A steep ladder climbs from a truck's bumper to its deck, 3.1 m higher. Design the piece on which the ladder stands.

1. Datum: the ladder's centreline, at the front edge of its side plates.
2. The two side plates are 8 mm thick. Their outer faces lie 300 mm to each side of the datum, and at the bottom each is 170 mm deep, front to back. They are welded on.
3. Below is the bumper's flat top, 20 mm thick, which can be tapped M16. It can't be reached from beneath.
4. The ladder weighs about 160 kg; two people of 100 kg may be on it. Its head is bolted to the deck, which takes the sideways pull.
5. The ladder must come off as a unit. 30 a year.

The bumper is closed from below, so the ladder needs a foot that is screwed down from above. One flat plate across both side plates does this, and also holds them at the right distance while the ladder is welded.

The plate is S355, 600 x 190 x 12 mm, laser-cut. It is as wide as the ladder. Front and back it stands out 10 mm past the side plates, which leaves a ledge for the weld.

Two holes of 17.5 mm lie 200 mm to each side of the middle and 60 mm behind the front edge of the side plates. That leaves 92 mm from a screw's axis to the nearest side plate, room for a socket.

All 360 kg is only 3.5 kN, pressed straight into the bumper. The screws just keep the foot in place.

CAD program (CadQuery, mm):

```python
"""Left ladder foot.

Drawn in the truck's coordinates: x runs to the truck's left, y to its rear, z up from the plate's middle plane.
The brief's datum lies at x = 2300, y = -3460.
"""

import cadquery as cq

CLEAR = {8: 9, 12: 13.5, 16: 17.5, 20: 22, 24: 26, 30: 33}  # ISO 273 clearance holes
FOOT_PLATE_T = 12
LEFT_LADDER_X = (2000, 2600)
LEFT_LADDER_FOOT = -3460
LEFT_LADDER_D = 170


def mid(pair):
    return (pair[0] + pair[1]) / 2


LEFT_FOOT_BOLTS = [(mid(LEFT_LADDER_X) + x, LEFT_LADDER_FOOT + 60) for x in (-200, 200)]

result = (
    cq.Workplane("XY")
    .center(mid(LEFT_LADDER_X), LEFT_LADDER_FOOT + LEFT_LADDER_D / 2)
    .box(LEFT_LADDER_X[1] - LEFT_LADDER_X[0], LEFT_LADDER_D + 20, FOOT_PLATE_T)
    .faces(">Z")
    .workplane(origin=(0, 0, 0))
    .pushPoints(LEFT_FOOT_BOLTS)
    .hole(CLEAR[16])
)
```
